This shaft takes the tool-roll drive into the wrist of a welding robot: a belt pulley outside, a mitre gear inside. It turns at up to 4,330 rpm and carries 0.9 N m at peak, in both directions.

With z = 0 where the two gear axes cross, the pieces along it are: the gear, bore 10, its back at z = 36; ball bearings 10 × 22 × 6 at z = 36 to 42 and 70 to 76; a lip seal for a 12 mm shaft at z = 76 to 83; and the pulley, bore 8, z = 92.5 to 105. Nothing may come nearer the crossing than z = 14 or pass z = 106. Gear and pulley have keyways for 3 × 3 × 10 keys. The shaft goes in from the pulley's side. Grease inside, belt dust outside. Quantity: 400 a year.

The diameters follow the order of fitting: the shaft enters from the pulley's side, so it may only get thicker outward until the last bearing is on. It is 10 mm from z = 15 to 76, then has a 12 mm collar to z = 92.5. The collar's inner end stops against the outer bearing, its surface runs in the seal, and its outer end stops the pulley. The last step is 8 mm, to z = 105.

The collar's inner edge is broken by only 0.2, so that its flat face reaches 11.6 mm. The bearing's own corner, 0.3 to 0.6 wide, can reach 11.2 mm, and with a 0.5 chamfer like that on the other edges the face would end at 11 mm and miss the ring.

I turn it from C45 and grind the seats and the collar, since the lip needs a smooth track. Smooth is not enough, though: with belt dust about, the track should also have 55 HRC, and C45 as supplied has about 200 HB, which is under 20 HRC. In that, the lip would wear a groove and let grease out, so the collar is induction-hardened to at least 55 HRC, about 1 mm deep, before it is ground. The bearing seat is 0.005 over size for a light press; under gear and pulley the shaft is 0.03 under, so they slide on.

Reversing torque would work a set screw loose, so both hubs are keyed, with seats 1.8 deep. Even taken as a plain 6.2 mm bar, the 8 mm end sees only 16 × 900 / (π × 6.2³) = 19 MPa in shear.

The model, in build123d:

```python
"""Bevel shaft."""

import math
from collections import namedtuple
from build123d import *

CENTRE = (0, 0)
LEAD_IN = 0.6
SHAFT_FIT = 0.005
PITCH = {3: 0.5, 4: 0.7, 5: 0.8, 6: 1, 8: 1.25, 10: 1.5, 12: 1.75, 16: 2}


def spot(axis, at, h):
    u, v = at
    return Vector({"x": (h, u, v), "y": (u, h, v), "z": (u, v, h)}[axis])


def seat(axis, at, h, way=1, turn=0):
    """A place on a face, its z pointing along the axis (way 1) or against it (way -1)."""
    return Plane(spot(axis, at, h), spot(axis, (1, 0), 0), spot(axis, CENTRE, way)).location * Rot(0, 0, turn)


def corners(*points, r=0):
    """An outline from corner points (u, v) or (u, v, radius), as the circles that it wraps counter-clockwise; a hollow corner has a negative radius."""
    points = [(*p, r)[:3] for p in points]
    if sum(a[0] * b[1] - a[1] * b[0] for a, b in zip(points, points[1:] + points[:1])) < 0:
        points.reverse()
    circles = []
    for before, (u, v, radius), after in zip(points[-1:] + points, points, points[1:] + points[:1]):
        a, b = Vector(u - before[0], v - before[1]).normalized(), Vector(after[0] - u, after[1] - v).normalized()
        radius = math.copysign(radius, a.cross(b).Z)
        reach = radius / (1 + a.dot(b))
        circles.append((u - (a.Y + b.Y) * reach, v + (a.X + b.X) * reach, radius))
    return circles


def contour(circles, axis="z", h=0, inset=0):
    """The wire of lines and arcs that wraps the circles, moved inward by inset."""
    ways = [math.atan2(b[1] - a[1], b[0] - a[0]) - math.asin((b[2] - a[2]) / math.dist(a[:2], b[:2])) for a, b in zip(circles, circles[1:] + circles[:1])]
    arcs = []
    for (u, v, r), come, go in zip(circles, ways[-1:] + ways, ways):
        radius = math.copysign(max(math.copysign(1, r) * (r - inset), min(abs(r), 1)), r) if r else 0
        slide = (radius - r + inset) / (1 + math.cos(go - come)) if abs(radius - r + inset) > 1e-9 else 0
        u, v = u - (math.sin(come) + math.sin(go)) * slide, v + (math.cos(come) + math.cos(go)) * slide
        sweep = (go - come) % math.tau if r > 0 else -((come - go) % math.tau)
        arcs.append([spot(axis, (u + radius * math.sin(a), v - radius * math.cos(a)), h) for a in ((come, come + sweep / 2, go) if r else (come,))])
    edges = []
    for arc, following in zip(arcs, arcs[1:] + arcs[:1]):
        if len(arc) > 1:
            edges.append(Edge.make_three_point_arc(*arc))
        edges.append(Edge.make_line(arc[-1], following[0]))
    return Wire(edges)


def slab(axis, circles, h0, h1, inset=0):
    """The outline extruded from h0 to h1."""
    return Solid.extrude(Face(contour(circles, axis, h0, inset)), spot(axis, CENTRE, h1 - h0))


def revolved(axis, at, *profile):
    """A section of corners (r, h) or (r, h, radius) revolved about the axis."""
    return Solid.revolve(Face(contour(corners(*profile), "y")), 360, Axis.Z).transform_shape(seat_matrix(axis, at))


def seat_matrix(axis, at):
    return Plane(seat(axis, at, 0, 1, 7)).reverse_transform


Facing = namedtuple("Facing", "name axis outline floor top")
Recess = namedtuple("Recess", "name axis at d floor top fit mouth behind island", defaults=(False, None, False, 0))  # mouth: where its lead-in lies; behind: back-faced through a bore so wide; island: what stays in its middle
Slot = namedtuple("Slot", "name axis ends width floor top ball", defaults=(False,))  # ball: its floor is round


def tap_drill(holes):
    return round(holes.d - (holes.pitch or PITCH[holes.d]) + 0.001, 1)


def removed(cut):
    """What a feature takes away."""
    if isinstance(cut, Facing):
        return [slab(cut.axis, cut.outline, cut.floor, cut.top)]
    if isinstance(cut, Slot) and cut.ball:
        start, end = [spot(cut.axis, at, cut.floor + math.copysign(cut.width / 2, cut.top - cut.floor)) for at in cut.ends]
        return [Solid.make_cylinder(cut.width / 2, (end - start).length, Plane(start, z_dir=end - start))]
    if isinstance(cut, Slot):
        return [slab(cut.axis, [(*at, cut.width / 2) for at in cut.ends], cut.floor, cut.top)]
    if isinstance(cut, Recess):
        r, way = cut.d / 2, math.copysign(1, cut.top - cut.floor)
        wall = [(r, cut.top)] if cut.mouth is None else [(r, cut.mouth - way * LEAD_IN), (r + 2 * LEAD_IN, cut.mouth + way * LEAD_IN)]
        return [revolved(cut.axis, cut.at, (cut.island / 2, cut.floor), (r, cut.floor), *wall, (cut.island / 2, wall[-1][1]))]
    way = math.copysign(1, cut.top - cut.bottom)
    r, mouth = (cut.d if cut.tap is None else tap_drill(cut)) / 2, cut.top + way * 0.5
    thread = [] if cut.tap is None else [(r, cut.tap), (cut.d / 2, cut.tap)]
    wall = thread[1:] if cut.tap == cut.bottom else [(r, cut.bottom), *thread]
    point = cut.bottom - way * (0 if cut.flat else r * math.tan(math.radians(31 if cut.jig and cut.tap is None else 20)))
    return [revolved(cut.axis, at, (0, point), *wall, (cut.d / 2, mouth), (0, mouth)) for at in cut.points]


def machine(cuts):
    """Cuts the features from the part that is being built."""
    add([solid for cut in cuts for solid in removed(cut)], mode=Mode.SUBTRACT)


POCKET_FLOOR = 76
PLATE_T = 4
Turned = namedtuple("Turned", "start outside inside cuts", defaults=((), ()))
SLIP = 0.03
SHOULDER = 0.8  # what a chamfer leaves flat of a shoulder's face: the bearing's corner takes up to 0.6


def turned_line(start, steps, side):
    """The corners (r, z) of the outside (side 1) or the bore (side -1), each edge that stands out broken by a chamfer."""
    points, far = [], 1000 * -side
    for (before, begin), (d, end), (after, _) in zip([(far, start), *steps], steps, [*steps[1:], (far, 0)]):
        for other, z, way in ((before, begin, 1), (after, end, -1)):
            size = min(0.5, side * (d - other) / 2 - SHOULDER, (end - begin) / 3)
            points += [(d / 2 - side * size, z), (d / 2, z + way * size)][::way] if size > 0.05 else [(d / 2, z)]
    return points


KEY, KEY_LENGTH, KEY_DEPTH = 3, 10, 1.8  # DIN 6885 A 3 x 3 x 10; also on the 8 mm end, to suit its pulley's keyway


def keyseat(d, z):
    """On the +x side of a shaft, its middle at z."""
    return Slot("keyseat", "x", [(0, z + way * (KEY_LENGTH - KEY) / 2) for way in (-1, 1)], KEY, d / 2 - KEY_DEPTH, d / 2 + 0.5)


OUTER_PULLEY = POCKET_FLOOR + PLATE_T + 12.5
PULLEY_LENGTH = 12.5
SHAFT_END, GEAR_BACK, GEAR_TOE = OUTER_PULLEY + PULLEY_LENGTH, 36, 15
BEVEL_BEARINGS = (GEAR_BACK, 70)
BEVEL_SHAFT = Turned(GEAR_TOE, [(10 - SLIP, GEAR_BACK), (10 + SHAFT_FIT, BEVEL_BEARINGS[1] + 6), (12, OUTER_PULLEY), (8 - SLIP, SHAFT_END)], (),
                     [keyseat(10, GEAR_BACK - 9), keyseat(8, OUTER_PULLEY + 6)])  # the 12 mm collar is induction-hardened to at least 55 HRC, then ground
piece = BEVEL_SHAFT

outside = turned_line(piece.start, piece.outside, 1)
inside = turned_line(piece.start, piece.inside, -1) if piece.inside else [(0, piece.start), (0, piece.outside[-1][1])]
with BuildPart() as part:
    with BuildSketch(Plane.XZ):
        Polygon(*outside, *inside[::-1], align=None)
    revolve(axis=Axis.Z)
    if piece.cuts:
        machine(piece.cuts)

result = part.part
```
